When a raised work platform drops a wheel into a pit, a long guard between the wheels has to catch it before it sinks 25 mm. Lengths run from midway between the axles, positive to the rear, and heights from the ground. The wheels are 380 mm in diameter, 925 mm ahead and behind, with outer faces flush with the machine's side. The front ones also steer, about an upright axis 70 mm inside that face. Above the guard is the lower edge of a 6 mm side plate, also flush, at 127 mm from −712 to −196 and from 608 to 730; a door fills the gap between, at 130 mm. For travel the guard folds inward a quarter turn, about an axis 132 mm high and 32 mm inside the face. Either end may have to take 14 kN. Each machine has two, so 6,000 a year.

The load comes straight up from the floor, so the guard is a plain upright plate that passes it on by contact. It is 12 mm S355, laser-cut and painted. Its top edge lies at 125.5 mm, only 1.5 mm under the side plate, so the hinges are spared once that gap closes. Spread over 100 mm of the 6 mm edge, 14 kN presses with 23 MPa.

The lower edge is 20 mm off the ground, inside the 25 mm allowed. Folded, the plate lies flat at 100 mm.

Both ends slope. At the rear the top corner stops at 725 mm, about 20 mm short of the tyre. At the front the top is cut back to −710 mm, where the steered tyre sweeps closest, and the lower corner runs on to −735 mm, since the round tyre is further away down there.

The part in CadQuery (millimetres):

```python
"""Pothole guard."""

import cadquery as cq

PLATE = 12
GUARD_Z = (20, 125.5)

result = (
    cq.Workplane("XZ")
    .polyline(
        [(-735, GUARD_Z[0]), (705, GUARD_Z[0]), (725, GUARD_Z[1]), (-710, GUARD_Z[1])]  # the nose clears the steered tyre
    )
    .close()
    .extrude(PLATE / 2, both=True)
)
```
